One landing leg carries each side of a spraying drone that weighs 96 kg with a full tank. It enters two level sockets made for 31.75 mm round stock, 440 mm above the ground. Both are open below, where a screwed clamp then shuts each one under the leg. Measured from the spray module's centre, their mouths are 172 mm out and 201 mm fore and aft, and point outward at 48° from the crosswise axis. Between them hangs the tank, whose sloping floor is 188 mm above ground at 240 mm out and should be steadied there through a 3 mm rubber pad. In a 2 g landing each socket sees 471 N up and 118 N sideways from the ground, and the aircraft must not tip on a 10° slope. 10,000 a year, in mud and chemicals.

A single tube can form both feet and the tank's support, so each side needs no joints at all. From one socket it runs down to a foot, up into an arch under the tank, and back to the other socket in the same way: a W.

The feet lie 246 mm out, and their flats reach 314 mm fore and aft. That is a wide stance for a tank this low. The arch's axis is 168 mm up, which leaves 2.4 mm under the tank and so squeezes the 3 mm pad lightly.

At a socket's mouth the worst moment is 471 N × 0.135 m plus 118 N × 0.440 m, at most 116 N m. A 31.75 × 1.5 mm tube has a section modulus of 1,030 mm³, so it sees 113 MPa, below the yield of 6063-T6.

All eight bends share one radius, 72 mm, about 2.3 times the tube's diameter. The tube is bent soft, then aged to strength and powder coated. Straight ends reach 62 mm into the sockets. They point toward each other, so they can't slide in lengthwise and go in from below.

CAD program (build123d, mm):

```python
"""Leg."""

import math
from build123d import *

MODULE_TOP = 460
LEG_D, LEG_WALL, LEG_Z = 31.75, 1.5, 440
LEG_BEND = 72  # the tightest that this tube bears
LEG_ANGLE, LEG_MOUTH = 48, (172, 201)
LEG_PATH = [(246, 422, LEG_D / 2), (246, 158, LEG_D / 2), (240, 100, 168)]


def point(place, x=0, y=0, z=0):
    return (place * Pos(x, y, z)).position


def bent_tube(corners, d, wall, radius):
    """A tube through corners, bent to one radius; without a wall, a rod."""
    points, edges = [Vector(c) for c in corners], []
    last = points[0]
    for a, b, c in zip(points, points[1:], points[2:]):
        into, out = (b - a).normalized(), (c - b).normalized()
        half = math.acos(into.dot(out)) / 2
        start, end = b - into * radius * math.tan(half), b + out * radius * math.tan(half)
        edges += [Edge.make_line(last, start), Edge.make_tangent_arc(start, into, end)]
        last = end
    on = Plane(points[0], z_dir=points[1] - points[0])
    ring = Face(Wire.make_circle(d / 2, on), [Wire.make_circle(d / 2 - wall, on)] if wall else [])
    return Solid.sweep(ring, Wire([*edges, Edge.make_line(last, points[-1])]))


def leg_socket(i, j):
    """At the mouth of a corner socket, x pointing out along the leg. Its height counts from the spray module's top, MODULE_TOP above the ground."""
    return Pos(i * LEG_MOUTH[0], j * LEG_MOUTH[1], LEG_Z - MODULE_TOP) * Rot(0, 0, math.degrees(math.atan2(j * math.sin(math.radians(LEG_ANGLE)), i * math.cos(math.radians(LEG_ANGLE)))))


def leg_corners():
    """One side's leg: out of a socket, down to a foot, up in an arch under the tank, and back the same way."""
    socket = Pos(0, 0, MODULE_TOP) * leg_socket(1, 1)
    half = [tuple(point(socket, -62)), tuple(point(socket, 56)), *LEG_PATH]
    return [*[(x, -y, z) for x, y, z in half], *half[::-1]]


with BuildPart() as leg:
    add(bent_tube(leg_corners(), LEG_D, LEG_WALL, LEG_BEND))

result = leg.part
```
